- Ties a round rack to the side of a wafer stage's slide, so that a handwheel can move the slide along y.
- Datum: lower edge of the slide's right flank; x away from the slide, y back, z up.
- The flank is 12.5 high, with M3 threads at y = 0 and 8, z = 4.5.
- Rack: 6 mm rod along y, axis at x = 35.4, z = 15.5. Its shoulder is at y = -8, and an M4 stud 12 long points back, with a 2.2 mm lock nut.
- A fixed arm overhead can come as far as x = 10.25, above z = 19, with its 0.75 of adjustment counted in.
- Load: 230 N along the rack when the wheel is turned hard against a stop.
- 40 a year.

The rack runs 35.4 mm out from the slide and higher than its flank, so the anchor is a stepped bracket, 16 mm wide.

Its foot stays 15 mm high, which passes 4 mm under the fixed arm. Only from x = 12 does it rise to 21 mm to surround the rack's thread, 1.75 mm clear of the arm's nearest approach. The outer part starts at z = 9, so the two M3 heads below it stay free and a key reaches them straight from the side.

The weakest section is the 6 x 16 mm neck between foot and boss: 230 N x 25.4 mm / 256 mm³ = 23 MPa in bending, far below what aluminium 6061 bears.

The M4 thread is 10 mm deep and takes 8 mm of stud; the nut locks it. The piece is milled from both sides, drilled in a jig and anodised.

The model, in build123d:

```python
"""Rack anchor."""

from build123d import *

def grid(us, vs):
    return [(u, v) for u in us for v in vs]


def both(half, middle=0):
    return (middle - half, middle + half)


PITCH = {2: 0.4, 2.5: 0.45, 3: 0.5, 4: 0.7, 5: 0.8, 6: 1}
CLEAR = {2: 2.4, 2.5: 2.9, 3: 3.4, 4: 4.5, 5: 5.5, 6: 6.6}
BASE_Z = 101
BASE_T = 16
BASE_TOP = BASE_Z + BASE_T
MGN12 = dict(w=12, h=8, pitch=25, length=220, block_w=27, block_l=45.4, top=13, gap=3, seat=3.5, tap=3.5, holes=grid(both(10), both(10)))
SADDLE_T = 9
SADDLE_Z = BASE_TOP + MGN12["top"]
TAB_T = 18
SLIDE_X = both(58)
SLIDE_Z = SADDLE_Z + SADDLE_T + 1
MODULE = 0.8
TEETH = 16
PINION_R = MODULE * TEETH / 2
RACK_D = 6
RACK_LINE = RACK_D / 2 - MODULE
RACK_OFFSET = PINION_R + RACK_LINE
RACK_DROP = 10.5
Y_WHEEL = (102, -87)
Y_BLOCK = ((-35, 9), (-16, 14), 18)
ANCHOR_Y, ANCHOR_SCREWS = (-4, 12), grid((0, 8), [4.5])
Y_RACK_Z = SADDLE_Z + TAB_T + Y_BLOCK[2] - RACK_DROP
CUT = Mode.SUBTRACT
DOWN = (Align.CENTER, Align.CENTER, Align.MAX)
WAYS = {"+Z": Rot(0, 0, 0), "-Z": Rot(180, 0, 0), "+X": Rot(0, 90, 0), "-X": Rot(0, -90, 0), "+Y": Rot(-90, 0, 0), "-Y": Rot(90, 0, 0)}
MIDDLE = [(0, 0)]


def on(way, level, points=MIDDLE, frame=Location()):
    """Places on the face that looks that way, with z out of the face; points give the two other coordinates."""
    k = "XYZ".index(way[1])
    return [frame * Pos(*point[:k], level, *point[k:]) * WAYS[way] for point in points]


def drilled(places, diameter, depth):
    with Locations(*places):
        Cylinder(diameter / 2, depth, align=DOWN, mode=CUT)


def tapped(places, size, depth, blind=True):
    drilled(places, size, depth)
    if blind:
        drilled(places, size - PITCH[size], depth + 2 * PITCH[size])


rack_x, rack_z = Y_WHEEL[0] - RACK_OFFSET - SLIDE_X[1], Y_RACK_Z - SLIDE_Z
with BuildPart() as p:
    with BuildSketch(Plane.XZ.offset(-ANCHOR_Y[1])):
        Polygon((0, 0), (10, 0), (10, 9), (rack_x + 7, 9), (rack_x + 7, 21), (12, 21), (12, 15), (0, 15), align=None)
    extrude(amount=ANCHOR_Y[1] - ANCHOR_Y[0])
    drilled(on("+X", 10, ANCHOR_SCREWS), CLEAR[3], 10)
    tapped(on("-Y", ANCHOR_Y[0], [(rack_x, rack_z)]), 4, 10)

result = p.part
```
